- This part sits on a robot's aluminium lower arm and carries the two rubber buffers that end the shoulder's travel.
- Datum: the shoulder axis, on the arm's milled pad. Facing the pad with the arm upright, x runs up and y to the right. Height is measured off the pad.
- Buffers: 40 mm across, 30 mm high, each with an M8 stud 12 mm long. Their axes lie 23 mm above the pad.
- First buffer: seat centre at (158, 78), facing +y.
- Second buffer: seat centre at (146.1, −29.4), facing along (−0.39, −0.92).
- An 8 mm setting pin comes from the side away from the pad, at (144, 14).
- The turret's face passes 46 mm above the pad.
- Load: about 52 kN along either buffer in a full-speed overrun.
- Weld shop, 0 to 45 °C; 300 a year.

Each buffer can push with 52 kN, 23 mm above soft aluminium, so I want a solid block with a broad foot. C45 flat bar, milled to outline, does it without a casting tool.

The block is 42 mm thick, which leaves 4 mm to the passing turret. Its two ends are square to the buffers and 42 mm wide over their rounded corners, so the 40 mm buffers are backed across nearly all their width. The M8 threads are 14 mm deep for the 12 mm studs.

Two M10 screws hold it down, with their heads sunk 12 mm out of the turret's way. I don't rely on their friction for the blow. A 12 mm hardened dowel between them can take the push, at 52,000 / 113 = 460 MPa in shear, but not the twist. The aluminium round a dowel is the weaker side, so each seat is inspected after a hard hit.

On that dowel alone, the block could turn. The second buffer's line passes 24 mm beside it, which makes 52 kN x 24 mm = 1,250 N m. The screws' grip holds about 0.15 x 30 kN x (34 + 20) mm = 240 N m. The other 1,010 N m would put 30 kN sideways on the screw 34 mm away, and an M10 of class 8.8 shears at about 28 kN. So a second 12 mm dowel stands at (138, −15), 48 mm from the first and as deep, and takes the twist: 1,250 N m / 48 mm = 26 kN, or 230 MPa. The first dowel is loaded most by a hit on the first buffer, whose line passes 12 mm beside it: about 56 kN, or 490 MPa, which a hardened dowel stands too.

The second dowel's hole in the block is reamed 12.1 mm, so that the block goes on over both. The block turns by 0.1 mm there at most before the dowel bears, and the screws have 0.5 mm of room round them. The arm's designer is asked for a hole like the first dowel's at (138, −15), reamed 11.97 mm and 21.5 mm deep. Both pieces hold the dowels' spacing to 0.02 mm.

The setting pin's hole is reamed 8 mm, and blind.

The part in OpenSCAD (millimetres):

```openscad
// Stop lug. x and y are the brief's, but z runs towards the arm: the foot on the pad is at z = 42, and the turret's side at z = 0.

$fn = 96;

eps = 0.5;

PITCH = 1.25;  // M8
CLEARANCE = 11;  // M10
HEAD = 16;  // M10, ISO 4762
DOWEL = [[8, 20], [12, 40]];  // ISO 8734, with their lengths; each goes half into either piece

ZERO_HOLE = [144, 14];  // on the arm: a pin goes through the turret's lug into the stop lug when J2 is at zero
ZERO_PIN = 8;
BUFFER = [40, 30];
BUFFER_STUD = [8, 12];
BUFFER_Y = -89;
LUG_T = 42;
LUG_WIDE = 42;
LUG_SINK = 12;
LUG_SCREWS = [[147, -2], [148, 52]];
LUG_PIN = [146, 32];
LUG_TWIST_PIN = [138, -15];  // a second dowel keeps the lug from turning; its hole is so much over size, so that the lug goes on over both
TWIST_PIN_PLAY = 0.1;
LUG_REAR = [158, 78];  // the rear buffer's seat
LUG_FRONT = [146, -23];  // the radius and the angle of the front buffer's face
LUG_CORNER = 3;
ARM_J2_Y = -112;

function polar(radius, angle) = radius * [cos(angle), sin(angle)];

function dowel_depth(d) = lookup(d, DOWEL) / 2 + 1.5;

// each with the angle of its way out
BUFFER_SEATS = [
    [LUG_REAR, 90],
    [polar(LUG_FRONT[0], LUG_FRONT[1]) + polar(BUFFER[1], LUG_FRONT[1] + 90), LUG_FRONT[1] - 90]
];

LUG = [
    for (seat = BUFFER_SEATS, side = [1, -1])
        seat[0] + polar(side * LUG_WIDE / 2, seat[1] - 90)
];

module outline() {
    offset(r = LUG_CORNER)
        offset(delta = -LUG_CORNER)
            polygon(LUG);
}

// A hole from the turret's side, z = 0
module hole_from_turret(point, d, depth) {
    translate([point[0], point[1], -eps])
        cylinder(d = d, h = depth + eps);
}

// A hole from the foot, z = LUG_T
module hole_from_foot(point, d, depth) {
    translate([point[0], point[1], LUG_T - depth])
        cylinder(d = d, h = depth + eps);
}

// A blind tapped hole with its mouth at the origin, going down along -z
module tapped(d, depth, pitch) {
    translate([0, 0, -depth])
        cylinder(d = d, h = depth + eps);
    translate([0, 0, -depth - 3 * pitch])
        cylinder(d = d - pitch, h = depth + 3 * pitch + eps);
}

difference() {
    linear_extrude(height = LUG_T)
        outline();

    // screws, with counterbores
    for (point = LUG_SCREWS) {
        hole_from_turret(point, HEAD + 1, LUG_SINK);
        hole_from_turret(point, CLEARANCE, LUG_T + eps);
    }

    // dowel
    hole_from_foot(LUG_PIN, 12, dowel_depth(12));

    // twist dowel
    hole_from_foot(LUG_TWIST_PIN, 12 + TWIST_PIN_PLAY, dowel_depth(12));

    // zero pin
    hole_from_turret(ZERO_HOLE, ZERO_PIN, dowel_depth(ZERO_PIN));

    // buffer
    for (seat = BUFFER_SEATS)
        translate([seat[0][0], seat[0][1], ARM_J2_Y + LUG_T - BUFFER_Y])
            rotate([0, 0, seat[1]])
                rotate([0, 90, 0])
                    tapped(BUFFER_STUD[0], BUFFER_STUD[1] + 2, PITCH);
}
```
